Top of a 96-channel pipetting head, 120 a year. It holds the ball screw that drives the pistons. Datum: screw axis x = y = 0, rear positive; underside z = 0.

- Two bearings, 8 x 22 x 7, resting at z = 3.6, clamped from above by a cap (M3, 26 square).
- Four 8 mm posts at (±57.5, ±34.5), ending at z = 6, M4 in their ends.
- Side plates, 8 thick, under x = ±73: M4 at y = -36 and 41, dowels 4 mm at y = 31.
- Motor hangs at x = -95.8, flange at z = 13: 42.3 square, pilot 22, M3 on 31 square; 1 mm adjustment each way for the belt.
- Buffers below: M3 at (±40, 0). Lead clips on top: M3 at (-42, ±16).
- A carriage stands behind y = 48; a switch lead rises there near x = -4.
- Loads: 1,400 N from posts to side plates; 850 N from the screw.

Bearings, posts and side plates must share one reference, so this is a single 6061 plate, milled from two sides and anodised.

The bearing pair sets the thickness. A 13.4 mm seat over a 3.6 mm lip makes 17 mm, and the 14 mm pair stands 0.6 mm proud, so the cap always clamps the rings. Strength follows easily: 850 N between posts gives 425 × 57.5 = 24 N m, about 8 MPa beside the seat.

The main plate is 158 x 92.5 mm. A shelf 48 mm wide runs out to the left for the motor, only 4 mm thick there, which puts the flange at z = 13. The underside is cleared in to x = -73 for the motor's body. Slots for pilot and screws give the belt its adjustment.

The posts sit in 6 mm deep bores. One dowel gets a hole, the other a slot. A 12 mm radius notch in the rear edge passes the switch lead.

The rear edge lies at y = 47.5, 0.5 mm in front of the carriage's face. The dowels already place the plate, so with no gap there an edge 0.1 mm too far back can keep it from going down on them.

The part in CadQuery (millimetres):

```python
"""Top plate."""

import math
import cadquery as cq


def grid(xs, ys):
    return [(x, y) for x in xs for y in ys]


def both(size, about=0):
    return about - size, about + size


PITCH = {3: 0.5, 4: 0.7, 5: 0.8, 6: 1}
CLEAR = {3: 3.4, 4: 4.5, 5: 5.5, 6: 6.6}
COUNTERBORE = {3: 6.5, 4: 8, 5: 10, 6: 11}
DOWEL_D = 4
DOWEL_IN = 6
DOWEL_SLOT = (7, DOWEL_D + 0.02)  # for the second dowel of a pair
LEAD_IN = 0.5
UPRIGHT_Y = 75
RAIL_15 = dict(w=15, h=10, waist=12.6, pitch=40, top=16, gap=4, wide=32, long=42.1, steel=26.7, along=20, across=25, deep=4)
RAIL_SEAT = 1
NEMA_17 = dict(side=42.3, pitch=31, hole=3, pilot=22, boss=2, shaft=5, front=8, rear=9, relief=0)  # tapped M3
P_MOTOR = dict(NEMA_17, long=48, out=24)
BEARING_OUT = 22
BEARING_W = 7
SEAT_DEEP, LIP_D = 2 * BEARING_W - 0.6, 18  # paired rings come up to 0.5 under size: the cap always bears on them, never on the housing
BEARING_CAP_SCREWS = grid(both(13), both(13))
BEARING_CAP_THREAD = 7
GT2 = dict(pitch=2, wide=6, back=0.38, land=0.25, tooth=((0.22, 0.7), (0.68, 0)), face=7, flange=1, hub=7, groove=(1.4, 0.9, 0.75))
P_TEETH = (40, 20, 126)


def belt_span(form, teeth):
    """Distance between the two shafts of a toothed belt."""
    r1, r2 = [n * form["pitch"] / (2 * math.pi) for n in teeth[:2]]
    b = teeth[2] * form["pitch"] - math.pi * (r1 + r2)
    return (b + math.sqrt(b * b - 8 * (r1 - r2) ** 2)) / 4


CARRIAGE_W = 138
CARRIAGE_T = 12
CARRIAGE_BACK = UPRIGHT_Y + RAIL_SEAT - RAIL_15["top"]
CARRIAGE_FRONT = CARRIAGE_BACK - CARRIAGE_T
POSTS = grid(both(57.5), both(34.5))
POST_D = 8
POST_IN = 6
TOP_PLATE_L, TOP_PLATE_T, TOP_PLATE_FRONT, MOTOR_SHELF_T, MOTOR_SHELF_W = 158, 17, -45, 4, 48
CARRIAGE_GAP = 0.5  # the dowels place the plate, so its rear edge stays off the carriage
P_MOTOR_X = -belt_span(GT2, P_TEETH)
P_BUFFERS = grid(both(40), [0])
LEAD_NOTCH, LEAD_NOTCH_R = (-4, CARRIAGE_FRONT + 3), 12  # in the top plate, over the P switch
CHEEK_T = 8
CHEEK_SCREWS_Y = (-36, 41)
CHEEK_DOWEL_Y = 31
CHEEK_RELIEF = 4
CHEEK_X = (CARRIAGE_W + CHEEK_T) / 2
TOP_CLIP_SCREWS = grid([-42], both(16))  # on the top plate


def square(side, x=0, y=0):
    return grid(both(side / 2, x), both(side / 2, y))


def tapped(work, points, m, depth):
    """Blind threads; the core hole runs on for two and a half pitches."""
    return work.pushPoints(points).cboreHole(m - PITCH[m], m, depth, depth + 2.5 * PITCH[m])


def bored(work, points, d, depth):
    """Seats and pilots, with a lead-in."""
    return work.pushPoints(points).cskHole(d, d + 2 * LEAD_IN, 90, depth)


def span(ends):
    """Middle and length of a pair of ends."""
    return (ends[0] + ends[1]) / 2, ends[1] - ends[0]


half, shelf, notch = TOP_PLATE_L / 2, P_MOTOR_X - P_MOTOR["side"] / 2, CHEEK_RELIEF - CHEEK_X - CHEEK_T / 2
under = TOP_PLATE_T - MOTOR_SHELF_T
middle, width = span((TOP_PLATE_FRONT, CARRIAGE_FRONT - CARRIAGE_GAP))

plate = (
    cq.Workplane("XY")
    .center(0, middle)
    .rect(2 * half, width)
    .extrude(TOP_PLATE_T)
    .union(cq.Workplane("XY").center(shelf / 2, 0).rect(-shelf, MOTOR_SHELF_W).extrude(TOP_PLATE_T))
    .edges("|Z")
    .fillet(5)
    .cut(cq.Workplane("XY").center(*LEAD_NOTCH).circle(LEAD_NOTCH_R).extrude(TOP_PLATE_T))
)

# room under the motor shelf
plate = plate.cut(
    cq.Workplane("XY", origin=(shelf - 1, -MOTOR_SHELF_W, 0))
    .box(-half - 0.5 - (shelf - 1), 2 * MOTOR_SHELF_W, under, centered=False)
)
plate = plate.cut(
    cq.Workplane("XY")
    .center(notch - 10, 0)
    .rect(20, MOTOR_SHELF_W)
    .extrude(under)
    .edges("|Z")
    .fillet(6)
)

# the motor slides here to tighten the belt
plate = (
    plate.faces(">Z")
    .workplane(origin=(0, 0, TOP_PLATE_T))
    .pushPoints([(P_MOTOR_X, 0)])
    .slot2D(P_MOTOR["pilot"] + 2.2, P_MOTOR["pilot"] + 0.2)
    .cutBlind(-TOP_PLATE_T)
    .pushPoints(square(P_MOTOR["pitch"], P_MOTOR_X))
    .slot2D(CLEAR[3] + 2, CLEAR[3])
    .cutBlind(-TOP_PLATE_T)
)

# holes from the top
plate = plate.faces(">Z").workplane(origin=(0, 0, TOP_PLATE_T))
plate = bored(plate, [(0, 0)], BEARING_OUT, SEAT_DEEP).pushPoints([(0, 0)]).hole(LIP_D)
plate = tapped(plate, BEARING_CAP_SCREWS, 3, BEARING_CAP_THREAD)
plate = plate.pushPoints(POSTS).cboreHole(CLEAR[4], COUNTERBORE[4], 4.5)
plate = plate.pushPoints(grid(both(CHEEK_X), CHEEK_SCREWS_Y)).hole(CLEAR[4])
plate = tapped(plate, TOP_CLIP_SCREWS, 3, 7)

# holes from below, where the workplane's y points to the front
plate = plate.faces("<Z").workplane(origin=(0, 0, 0))
plate = bored(plate, POSTS, POST_D + 0.02, POST_IN)
dowel, slot = grid(both(CHEEK_X), [-CHEEK_DOWEL_Y])
plate = bored(plate, [dowel], DOWEL_D, DOWEL_IN + 1).pushPoints([dowel]).hole(DOWEL_D - 0.2, DOWEL_IN + 2)
plate = plate.pushPoints([slot]).slot2D(*DOWEL_SLOT).cutBlind(-(DOWEL_IN + 0.5))
plate = tapped(plate, P_BUFFERS, 3, 6.5)

result = plate
```
